- Sits under the head of a propeller's blade bolt.
- Datum: the top face of a 6 mm aluminium plate with an 8.2 mm hole.
- The bolt is a stainless M8 × 40 socket screw with a 13 mm head. It passes the plate and a 14.2 mm gap filled by a steel bush, then screws into a hub 10 mm thick, with thread locker.
- The bolt's end must not come out below the hub, but should use at least 8 mm of its thread.
- The bolt must stay tight through vibration at 2,150 rpm, and its head must not sink into the aluminium.
- Rain and pesticide wet it.
- 2,400 a year.

The height follows from the screw: 40 − 6 − 14.2 − 11 = 8.8 mm of thread in the hub, with 1.2 mm to spare below. So the collar is 11 mm high.

That height also helps the bolt stay tight. The clamped length grows from 20.2 to 31.2 mm, so the bolt stretches half as much again for the same tension and loses less of it if the joint settles.

The bore is 8.4 mm across, but the fillet under the screw's head can reach 9.2 mm. On a square top edge the head would rest on that edge and lose tension as it crushes, so the edge has a 0.5 mm × 45° chamfer, which opens it to 9.4 mm.

The foot is 17 mm across and bears on 172 mm² of aluminium; the screw's head alone would have 80 mm². Above the 2 mm thick foot a cone narrows the collar to 12.4 mm, which saves spinning weight.

Every surface is round about one axis, so it is turned from bar. Stainless 303 cuts freely and matches the screw.

CAD program (CadQuery, mm):

```python
"""Bolt collar."""

import cadquery as cq

COLLAR_H = 11

# the bore's top chamfer clears the fillet under the screw's head
result = (
    cq.Workplane("XZ")  # sketch in x and z; its normal is -y
    .polyline(
        [(4.2, 0), (8.5, 0), (8.5, 2), (6.2, 3.5), (6.2, COLLAR_H), (4.7, COLLAR_H), (4.2, COLLAR_H - 0.5)]
    )
    .close()
    .revolve(360, (0, 0, 0), (0, 1, 0))
)
```
